Each side of a robotic mower has a camera that looks out through a clear window, glued into the body. Datum: the middle of the opening in the outer surface, z outward.

- Opening: 66 x 32 mm with 3 mm corners at z = 0. Its walls close in by 2° a side toward the inside.
- Body: 3 mm thick round the opening. The left flank leans and curves: its surface lies about 2 mm outside z = 0 at the opening's lower rear corner and about 2 mm inside it at the upper front corner. The bumper, lower down, stands over 15 mm further out than either window.
- Camera: 14 mm nose on the axis. Its front lies at z = -7.6 on one side of the mower and z = -16.4 on the other; one window must suit both. The lens is sunk 1.5 mm behind that front.
- The view should be free to at least 55° either way horizontally and 35° vertically.
- Hose water, grit, branches and knocks; the clear part should not be scuffed by walls that the mower brushes along.
- 120,000 a year.

A flush pane would take every scuff, so I sink it. The window is a shallow tray, open outward: its rim lies on z = 0 and the pane between z = -4.4 and -6. That leaves 1.6 mm to the nearer camera. The rim stays bare, and at the left window's upper front corner it stands about 2 mm proud of the flank. An upright wall meets the bumper first, but branches can scuff the rim there; the pane still lies 2.4 mm below the flank.

The tray's walls must stay out of the picture. From the farther lens the mouth's edges stand 31.4 mm aside and 14.4 mm up, at 17.9 mm distance. That is 60° and 39°. The inner walls lean 8° so that they open toward the mouth.

Outside, the tray tapers 2° with the opening and leaves 0.1 mm for glue all round. The body's wall, not the tray's 6 mm depth, sets the width of the bond: 3 mm at most, and about 1 mm at the left window's lower rear corner, where the flank stands 2 mm out beyond the rim. The opening is 191 mm round, so even 1 mm all the way gives 190 mm², which holds 190 N at 1 MPa.

Polycarbonate takes knocks that would crack acrylic. The mould is polished, and a pin gate on the rim keeps its mark out of the pane.

CAD program (CadQuery, mm):

```python
"""Side window. A shallow clear tray; its rim lies on z = 0."""

import cadquery as cq

BOND = 0.1  # glue line
SIDE_WINDOW = (66, 32)


def oblong(w, h, r, inset=0):
    return cq.Sketch().rect(w - 2 * inset, h - 2 * inset).vertices().fillet(r - inset)


pocket = (
    cq.Workplane("XY")
    .placeSketch(oblong(*SIDE_WINDOW, 3.5, 1.6))
    .extrude(-4.4, taper=8)
    .faces("<Z")
    .edges()
    .fillet(0.9)
)

window = (
    cq.Workplane("XY")
    .placeSketch(oblong(*SIDE_WINDOW, 3, BOND))
    .extrude(-6, taper=2)
    .cut(pocket)
)

result = window
```
